Job: join the driven hip arm of an exoskeleton to the pelvis through a free hinge, so that the leg can spread.

Datum: hip axis, Y up, Z outward from the arm's middle, X forward.

- Arm: 38 wide, outer face at Z 4, end at Y 90. Four M5 threads at X ±11, Y 70 and 83. Two Ø4 dowels stand 4 mm proud at X ±14.5, Y 76.5.
- Hinge: a Ø9.97 steel pin along X at Y 107, Z 13, between ears 38.2 apart.
- Swing: 2° inward to 15° outward, ended by two polyurethane pads 30 wide and 14 high, centred at Y 133, with faces at Z 3 and Z 16. Meet each pad flat.
- Room above the hinge: X ±21, up to Y 145.
- Loads: 70.8 N m about the hip axis; 50 N m against a pad.
- One design for both legs, 120 a year.

The side profile does all the work, so the part is milled from 7075 as one profile 38 wide, then anodised. It is symmetrical about its middle and fits either leg.

A 12 mm thick foot lies on the arm. Its two Ø4.02 holes slip over the dowels, which carry the hip torque: 70.8 / 0.029 = 2440 N each. Across the upper screws 27 mm of width remains, so 50 N m gives 50,000 / 648 = 77 MPa.

The hinge eye is 18 thick, with a Ø12 bore for bronze bushes on the pin.

Above it a tail reaches to Y 141 between the pads. Its flanks are cut at 2° and 15°, so each lies flat on its pad at the end of the swing. The pads are 26 mm from the pin, so 50 N m becomes 1920 N. At the tail's root, 8.8 thick and 11 mm from the pad's middle, that is 43 MPa.

The model, in build123d:

```python
"""Hip knuckle."""

import math
from functools import cache
from build123d import *

RANGE = dict(hip=(-20, 100), knee=(0, 100), ankle=(-20, 20), abduction=(-2, 15))
CLEAR = {2.5: 2.9, 3: 3.4, 4: 4.5, 5: 5.5, 6: 6.6}
LEAD_IN = 0.4
TORQUE_DOWEL, TORQUE_DEPTH = 4, 5  # the dowels that carry a joint's torque, and the depth of their holes
TORQUE_SLIP = TORQUE_DOWEL + 0.02
LINK_T = 8
ARM_W = 38
ARM_END = 90
LINK_HOLES = [(x, y) for x in (-11, 11) for y in (70, 83)]
LINK_DOWELS = [(x, 76.5) for x in (-14.5, 14.5)]
HIP_FACE = 0
PIVOT_Y = 107
PIVOT_Z = 13
PIVOT_BUSH = 12
TAIL_END = 141
TAIL_ROOT = 122
BRIDGE_Z = 19
TAIL_PAD = (30, 14, 3)
KNUCKLE_T, KNUCKLE_END = 12, 64.5
ADD = Mode.ADD
CUT = Mode.SUBTRACT


def sin(angle):
    return math.sin(math.radians(angle))


def cos(angle):
    return math.cos(math.radians(angle))


def spin(profile, at=Plane.XY):
    """A solid of revolution about the plane's Z, from (radius, z) corners."""
    return at * Solid.revolve(Face(Wire.make_polygon([(r, 0, z) for r, z in profile])), 360, Axis.Z)


def posts(points, d, z0, z1, mode=ADD, at=Plane.XY):
    add([at * Pos(*p, min(z0, z1)) * Solid.make_cylinder(d / 2, abs(z1 - z0)) for p in points], mode=mode)


def bores(points, d, z0, z1, at=Plane.XY):
    posts(points, d, z0, z1, CUT, at)


def prism(face, z0, z1, mode=ADD, at=Plane.XY):
    add([at * Pos(0, 0, z0) * Solid.extrude(f, (0, 0, z1 - z0)) for f in face.faces()], mode=mode)


def drilled(points, d, z, depth, at=Plane.XY, point=118):
    """Blind holes from the face at z; a negative depth goes down."""
    tip = math.copysign(d / 2 / math.tan(math.radians(point / 2)), depth)
    add([at * Pos(*p, z) * spin([(0, 0), (d / 2, 0), (d / 2, depth), (0, depth + tip)]) for p in points], mode=CUT)


def seat(d, z, depth, point=(0, 0), at=Plane.XY):
    """A bore with a lead-in at its mouth."""
    edge = math.copysign(LEAD_IN, depth)
    add(at * Pos(*point, z) * spin([(0, 0), (d / 2 + LEAD_IN, 0), (d / 2, edge), (d / 2, depth), (0, depth)]), mode=CUT)


def route(corners, closed=False):
    """Lines and tangent arcs past (x, y, radius) corners."""
    points, edges, arcs = [Vector(c[0], c[1]) for c in corners], [], []
    for k, (p, c) in enumerate(zip(points, corners)):
        r = c[2] if len(c) > 2 and (closed or 0 < k < len(points) - 1) else 0
        if not r:
            arcs.append((p, None, p))
            continue
        back, on = (points[k - 1] - p).normalized(), (points[(k + 1) % len(points)] - p).normalized()
        half = math.acos(back.dot(on)) / 2
        arcs.append((p + back * (r / math.tan(half)), p + (back + on).normalized() * (r / math.sin(half) - r), p + on * (r / math.tan(half))))
    for k, (start, middle, end) in enumerate(arcs):
        if middle is not None:
            edges.append(Edge.make_three_point_arc(start, middle, end))
        if (closed or k < len(arcs) - 1) and (end - arcs[(k + 1) % len(arcs)][0]).length > 1e-6:
            edges.append(Edge.make_line(end, arcs[(k + 1) % len(arcs)][0]))
    return edges


def upward(face):
    return face if face.normal_at().Z > 0 else -face


def outline(corners, r=0):
    """A flat face inside corners that are rounded by their own radius, or by r."""
    return upward(Face(Wire(route([c if len(c) > 2 else (*c, r) for c in corners], closed=True))))


@cache
def make_hip_knuckle():
    """Each flank of its tail lies flat on a buffer at one end of the abduction."""
    (inward, outward), z0, top = RANGE["abduction"], LINK_T / 2, 2 * PIVOT_Z - LINK_T / 2
    flank = lambda y, face, angle: PIVOT_Z + (face - PIVOT_Z + (y - PIVOT_Y) * sin(angle)) / cos(angle)
    outer, inner = (lambda y: flank(y, BRIDGE_Z - TAIL_PAD[2], inward)), (lambda y: flank(y, HIP_FACE + TAIL_PAD[2], outward))
    heel = TAIL_END - (inner(TAIL_END) - z0) * cos(outward) / sin(outward)
    side = [(KNUCKLE_END, z0, 0), (heel, z0, 0), (TAIL_END, inner(TAIL_END), 1), (TAIL_END, outer(TAIL_END), 1), (TAIL_ROOT, outer(TAIL_ROOT), 7), (PIVOT_Y + 6, top, 6),
            (ARM_END + 8, top, 3), (ARM_END + 2, z0 + KNUCKLE_T, 7), (KNUCKLE_END, z0 + KNUCKLE_T, 2)]
    with BuildPart() as p:
        prism(outline(side), -ARM_W / 2, ARM_W / 2, at=Plane.YZ)
        for s in (-1, 1):
            seat(PIVOT_BUSH, s * ARM_W / 2, -s * ARM_W / 2, (PIVOT_Y, PIVOT_Z), Plane.YZ)
        bores(LINK_HOLES, CLEAR[5], z0, z0 + KNUCKLE_T)
        drilled(LINK_DOWELS, TORQUE_SLIP, z0, TORQUE_DEPTH)
    return p.part


result = make_hip_knuckle()
```
